Forms the right side of a plush puppy's body, round its gear case. Millimetres: x rearward from the front legs, z from the floor, y from the middle plane. Points are (x, z).

- The plush's inside limits the body, except at the neck, to x −30 to 123, y 43, z 43 to 121.
- Gear-case bosses end at y 31 at (45, 92) and (25.5, 63), with 2.1 pilots.
- The left half's screws cross at (−17, 68) and (70, 107.7), heads seated 3 left. All screws are 2.6 × 10.
- It grips half the head's neck: 26 across, axis x −2, z 117 to 129, side hole 5.25 at z 123.
- It retains the hip arm, whose face is at y 28.6, (98.4, 92.6), and the board, whose front edge is x 3, z 106.6, y up to 20.6.
- It stays open for legs below z 84 in front and 98 behind, for the battery below z 56, and for the tail above z 98.
- Survives 0.8 m carton drops; 100,000 yearly.

Parting the body on the middle plane lets this half draw straight out sideways. Its walls lean a little for that, and the cavity forms the openings for legs and battery. The ABS wall is 2.5 mm, stiff enough to carry the head while the arches cut away much of the side.

Two tubes reach in to the gear case's bosses. Each has a 1.8 mm seat for the screw head, which leaves 8.2 mm of thread in the boss. For the other half's screws there are two pilot bosses, standing 1.2 mm past the middle plane so that they also locate the halves.

The neck is clasped by a half ring with 0.2 mm of play, and a 5 mm peg enters its side hole. The head can then neither lift nor turn, without a screw.

Two 4 mm pins do the retaining. One ends 0.3 mm from the hip arm, and the other stands 0.3 mm in front of the board.

The part in CadQuery (millimetres):

```python
"""Right shell. Here y is the height from the floor, and z runs from the middle plane to the puppy's left, so that this half lies at negative z."""

import math
import cadquery as cq

TORSO = [(-33, -3, 3, 79, 87, 2), (-32, -13, 13, 64, 101, 2.1), (-27, -25, 25, 50, 114, 2.3), (-16, -36, 36, 42, 122, 2.6), (4, -44, 44, 40, 124, 3),
         (50, -46, 46, 39.5, 122, 3.2), (88, -45, 45, 39.5, 121, 3.3), (105, -41, 41, 42, 119, 3.2), (118, -31, 31, 50, 113, 2.8), (125, -15, 15, 65, 100, 2.3), (126, -3, 3, 78, 86, 2)]
BELLY = 1.4  # the lower half is so much fuller
DRAFT = 0.6
GAP = 0.3


def step_from(point, length, angle):
    return point[0] + length * math.cos(math.radians(angle)), point[1] + length * math.sin(math.radians(angle))


LEG = 70
HIP = (94, LEG)
POST_D = 5
PLATE = 2.5
ARM = 23
ARM_ANGLE = -101
YOKE = step_from(HIP, -ARM, ARM_ANGLE)
CASE_Y = 23
CASE_FLOOR = 56
CRANK_Y = CASE_Y + GAP
LINK_Y = CRANK_Y + PLATE + GAP
LEG_Y = LINK_Y + PLATE + GAP
SCREW_LENGTH = 10
PILOT_D = 2.1
CLEAR_D = 2.9
WELL_D = 5.3
BOSS_D = 5.6
TUBE_D = 8
SEAT_T = 1.8
SPIGOT = 1.2
SEAT = SEAT_T + SPIGOT
TAIL_Z = 100
TAIL_BOSS_X = 108.7
TAIL_CRANK_X, TAIL_CRANK_T = TAIL_BOSS_X + GAP, 2
STAFF_X = TAIL_CRANK_X + TAIL_CRANK_T + GAP
SHELL_INSET, SHELL_WALL, SHELL_LEAN = 4.6, 2.5, 0.03
SHELL_SCREWS, SIDE_SCREWS, SIDE_BOSS_Y = [(-17, 68), (70, 107.7)], [(45, 92), (25.5, 63)], 31
FORE_ARCH, HIND_ARCH, ARCH_Y = [(-22, 30), (-7.3, 84), (14, 84), (20, 30)], [(40, 30), (43, 80), (84, 80), (96, 90.5), (135, 98), (135, 30)], 22.5
BELLY_WINDOW, STOP_D = (-12, 106), 4
NECK_X, NECK_R, NECK_Z, NECK_PEG_Z = -2, 13, (117, 129), 123
BOARD_X, BOARD_Y, BOARD_Z, BOARD_T = (3, 51), 20.6, 106, 1.2


def running(lengths):
    """The distance from the start to each end of these lengths."""
    totals = [0]
    for length in lengths:
        totals.append(totals[-1] + length)
    return totals


def span_at(starts, along):
    """The number of the span that holds this distance."""
    return min(sum(start <= along for start in starts), len(starts) - 1) - 1


def eased(rows, step):
    """Rows at even steps, on curves that pass through the given ones and never overshoot them."""
    spans = [math.hypot(b[0] - a[0], max(abs(v - u) for u, v in zip(a[1:5], b[1:5]))) for a, b in zip(rows, rows[1:])]
    rates = [[(v - u) / h for u, v in zip(a, b)] for a, b, h in zip(rows, rows[1:], spans)]
    slopes = [rates[0], *([2 * p * q / (p + q) if p * q > 0 else 0 for p, q in zip(a, b)] for a, b in zip(rates, rates[1:])), rates[-1]]
    starts = running(spans)
    count = max(round(starts[-1] / step), 6)
    out = []
    for i in range(count + 1):
        along = i * starts[-1] / count
        k = span_at(starts, along)
        t, h = (along - starts[k]) / spans[k], spans[k]
        out.append([(1 + 2 * t) * (1 - t) ** 2 * a + t * (1 - t) ** 2 * h * p + t * t * (3 - 2 * t) * b + t * t * (t - 1) * h * q
                    for a, b, p, q in zip(rows[k], rows[k + 1], slopes[k], slopes[k + 1])])
    return out


def evened(line, count):
    """So many equal steps along a line of points."""
    run = running((q - p).Length for p, q in zip(line, line[1:]))
    points = []
    for k in range(count + 1):
        along = run[-1] * k / count
        i = span_at(run, along)
        points.append(line[i] + (line[i + 1] - line[i]) * ((along - run[i]) / (run[i + 1] - run[i])))
    return points


def ring(row, count, belly=0.0, lean=0.0):
    """Evenly spaced points round one row. belly fills its lower half, lean drafts it from the middle outward."""
    at, a0, a1, b0, b1, fullness = row
    fine = []
    for k in range(241):
        turn = math.tau * (k / 240 - 0.125)
        c, s = math.cos(turn), math.sin(turn)
        n = fullness + belly * (fullness - 2) * (s < 0)
        reach = (abs(c) ** n + abs(s) ** n) ** (-1 / n)
        a, b = (a0 + a1 + (a1 - a0) * c * reach) / 2, (b0 + b1 + (b1 - b0) * s * reach * (1 - lean * abs(c) * reach)) / 2
        fine.append(cq.Vector(at, a, b))
    return evened(fine, count)[:-1]


def shifted(grid, amount):
    """The grid moved outward, square to its surface, by amount."""
    out = []
    for i, points in enumerate(grid):
        before, after = grid[max(i - 1, 0)], grid[min(i + 1, len(grid) - 1)]
        out.append([p + (points[(k + 1) % len(points)] - points[k - 1]).cross(after[k] - before[k]).normalized() * amount for k, p in enumerate(points)])
    return out


def lofted(grid):
    return cq.Solid.makeLoft([
        cq.Wire.assembleEdges([cq.Edge.makeSpline(points, periodic=True, parameters=list(range(len(points) + 1)))])
        for points in grid
    ])


def sculpt(rows, grow=0.0, step=6, **form):
    """A smooth solid through rows along x, with its surface moved outward by grow."""
    girth = max(r[2] - r[1] + r[4] - r[3] for r in rows) * 1.65
    plain = [ring(row, max(8 * round(girth / step / 8), 16), **form) for row in eased(rows, step)]
    grid = shifted(plain, grow)
    for end, outward in ((0, -1), (-1, 1)):  # a tip moves along the axis
        grid[end] = [cq.Vector(rows[end][0] + outward * grow, p.y, p.z) for p in plain[end]]
    return lofted(grid)


def taper(length, draft=DRAFT):
    return abs(length) * math.tan(math.radians(draft))


def frustum(d0, d1, z0, z1, at):
    return cq.Solid.makeCone(d0 / 2, d1 / 2, abs(z1 - z0), cq.Vector(*at, z0), cq.Vector(0, 0, math.copysign(1, z1 - z0)))


def cone(d, z0, z1, at=(0, 0), draft=DRAFT):
    """A drafted round, d across at z1 and wider at z0."""
    return frustum(d + 2 * taper(z1 - z0, draft), d, z0, z1, at)


def rod(d, z0, z1, at=(0, 0)):
    return cq.Solid.makeCylinder(d / 2, abs(z1 - z0), cq.Vector(*at, min(z0, z1)))


def bore(d, z0, z1, at=(0, 0), lead=0.3, draft=DRAFT):
    """A hole to z1, d across behind the lead-in at its mouth z0."""
    edge = z0 + math.copysign(lead, z1 - z0)
    return [frustum(d, d - 2 * taper(z1 - z0, draft), edge, z1, at), frustum(d + 2 * lead, d, z0, edge, at)]


def rounded(points, radius):
    """A polygon with round corners."""
    return cq.Sketch().polygon([*points, points[0]]).vertices().fillet(radius).reset()


def patch(x, y, radius=0.3):
    return rounded([(x[0], y[0]), (x[1], y[0]), (x[1], y[1]), (x[0], y[1])], radius)


def drafted(outline, z0, z1, draft=DRAFT):
    """The outline drawn from z0 to z1, and narrower there by the draft."""
    return cq.Workplane("XY", origin=(0, 0, z0)).placeSketch(outline).extrude(z1 - z0, taper=draft)


RAIL_Y = BOARD_Y - 1.6


def hull(grow=0.0):
    """The torso, in the frame of a half that is moulded along z."""
    solid = sculpt(TORSO, grow - SHELL_INSET, step=7, belly=BELLY, lean=SHELL_LEAN)
    return cq.Workplane(obj=solid).rotate((0, 0, 0), (1, 0, 0), -90)


def neck(radius, z0, z1):
    """An upright round on the neck's axis; its ends are coned for draft."""
    return (
        cq.Workplane("XY")
        .polyline([(NECK_X, z0 - 0.6), (NECK_X + radius, z0), (NECK_X + radius, z1), (NECK_X, z1 + 0.6)])
        .close()
        .revolve(360, (NECK_X, 0), (NECK_X, 1))
    )


# screws run from the left half into the right
pillars = [cone(BOSS_D, -45, SPIGOT, at) for at in SHELL_SCREWS]
pillars += [cone(TUBE_D, -45, -SIDE_BOSS_Y, at) for at in SIDE_SCREWS]
pillars.append(cone(STOP_D, -45, -LEG_Y, YOKE))  # keeps the hip arm on its shaft
pillars.append(cone(STOP_D, -45, -(RAIL_Y - 0.5), (BOARD_X[0] - STOP_D / 2 - GAP, BOARD_Z + BOARD_T / 2)))  # keeps the board in its grooves

holes = []
for at in SHELL_SCREWS:
    holes += bore(PILOT_D, SPIGOT, SEAT - SCREW_LENGTH - 1, at)
    holes.append(cone(CLEAR_D, -45, SEAT - SCREW_LENGTH - 2.5, at))
holes += [rod(CLEAR_D, -SIDE_BOSS_Y, -45, at) for at in SIDE_SCREWS]

# openings for legs, battery box and screws, which the cavity forms
windows = [drafted(rounded(arch, 4), -50, -ARCH_Y) for arch in (FORE_ARCH, HIND_ARCH)]
windows.append(drafted(patch(BELLY_WINDOW, (20, CASE_FLOOR), 4), -50, 0))
windows += [cone(WELL_D, -50, -(SIDE_BOSS_Y + SEAT_T), at) for at in SIDE_SCREWS]

tail_notch = drafted(patch((STAFF_X - 2, 135), (TAIL_Z - 2, 130), 2), 1, -10)

half_room = cq.Workplane("XY", origin=(0, 0, -90)).box(600, 600, 90, centered=(True, True, False))
middle = hull(-SHELL_WALL / 2)

shell = (
    hull()
    .union(neck(NECK_R + 0.2 + SHELL_WALL, NECK_Z[0] - 5, NECK_Z[1]))
    .cut(hull(-SHELL_WALL))
    .cut(neck(NECK_R + 0.2, NECK_Z[0] - 8, NECK_Z[1] + 3))
    .intersect(half_room)
)
for pillar in pillars:
    shell = shell.union(cq.Workplane(obj=pillar).intersect(middle))

neck_peg = (
    cq.Workplane("XY", origin=(NECK_X, NECK_PEG_Z, -(NECK_R + 1)))
    .circle(POST_D / 2)
    .extrude(3.5)
    .faces(">Z")
    .chamfer(0.3)
)
shell = shell.union(neck_peg)

for cut in [*windows, *holes, tail_notch]:
    shell = shell.cut(cut)

result = shell
```
